We need the left end wall of a buffet cart's cold store, 500 a year. Datum: floor level under the deck's centre; x right, y to the rear, z up, mm.

The store's other walls are a folded sheet, whose outer contour runs through (y, z) -264, 265; -5, 265; -5, 475; 325, 475; and 325, 885. It ends at x -715.9, where this wall must close it. At the front stands the front frame, a sheet with its rear face at y -264. At the top, the sheet's own flange covers y 261 to 325, and the front frame's covers y -265 to -251, both 0.8 mm thick with their tops at z 885.

A lift-out food trough rests its end lip at z 885, x -643 to -655, y -248 to 258, with about 100 N on it. Two shelf brackets are welded to the wall at y -205 and 135, z 480 to 620, and bring 100 N each. Foam is poured behind the wall and, from x -658 outward, on top of whatever carries the trough's lip, and it bonds to both. Inside it is cold and wet, with food acids.

The wall has to follow the stepped contour exactly, since its edge is welded all round. A laser cuts that outline with no tool of its own, and one fold on the brake adds the trough's ledge. I choose 304 stainless, 0.8 mm: it resists the acids and welds to the store's other sheets. The foam behind backs it up under the shelf brackets.

The ledge is a flange turned inward at z 885. It reaches x -644, so the trough's lip has 11 mm to lie on. Alone, these 73 mm of thin sheet would sag by over 2 mm under the trough's 100 N, but the foam bonded on top holds all but the last 14 mm. It runs only from y -251 to 261, between the two flanges already there, so that all the ledges lie level. Beside it the wall's top edge stops at z 883.4, below those flanges. That leaves a slit of 0.8 mm under them, which must be welded shut with filler wire before the foam is poured.

The part in CadQuery (millimetres):

```python
"""Left liner end."""

import cadquery as cq

WIDTH, DEPTH, TOP, SKIRT = 1535, 750, 940, 55
DECK_X, BACK, EAVE = WIDTH / 2, DEPTH / 2, TOP - SKIRT
FRONT = -315
UNDER = 215
SKIN = 0.8
SIDE = DECK_X - SKIN
LAP = 20  # height of wall drawn together with the ledge
WALL = 50  # foam, with its skin
STEP_Y, STEP_Z = 45, 425  # machine room
ROOM_X, ROOM_FRONT, ROOM_BACK = SIDE - WALL, FRONT + WALL, BACK - WALL
ROOM = [
    (ROOM_FRONT + SKIN, UNDER + WALL),
    (STEP_Y - WALL, UNDER + WALL),
    (STEP_Y - WALL, STEP_Z + WALL),
    (ROOM_BACK, STEP_Z + WALL),
]
WELL_Y = 5
WELL_L = 1312
WELL_W = 536
LEDGE = 12
LEDGE_X, LEDGE_Y = WELL_L / 2 - LEDGE, WELL_W / 2 - LEDGE  # the liner's top flanges carry the trough


def make_right_liner_end():
    top = EAVE - 2 * SKIN
    wall = (
        cq.Workplane("YZ", origin=(ROOM_X - SKIN, 0, 0))
        .polyline(ROOM + [(ROOM_BACK, top), (ROOM[0][0], top)])
        .close()
        .extrude(SKIN)
    )
    # Folded sheet, with an inside radius of SKIN
    flange = (
        cq.Workplane("XZ", origin=(0, WELL_Y + LEDGE_Y, 0))
        .moveTo(ROOM_X, EAVE - LAP)
        .lineTo(ROOM_X, top)
        .tangentArcPoint((ROOM_X - 2 * SKIN, EAVE), relative=False)
        .lineTo(LEDGE_X, EAVE)
        .lineTo(LEDGE_X, EAVE - SKIN)
        .lineTo(ROOM_X - 2 * SKIN, EAVE - SKIN)
        .tangentArcPoint((ROOM_X - SKIN, top), relative=False)
        .lineTo(ROOM_X - SKIN, EAVE - LAP)
        .close()
        .extrude(2 * LEDGE_Y)
    )
    return wall.union(flange)


part = make_right_liner_end()

result = part.mirror("YZ")
```
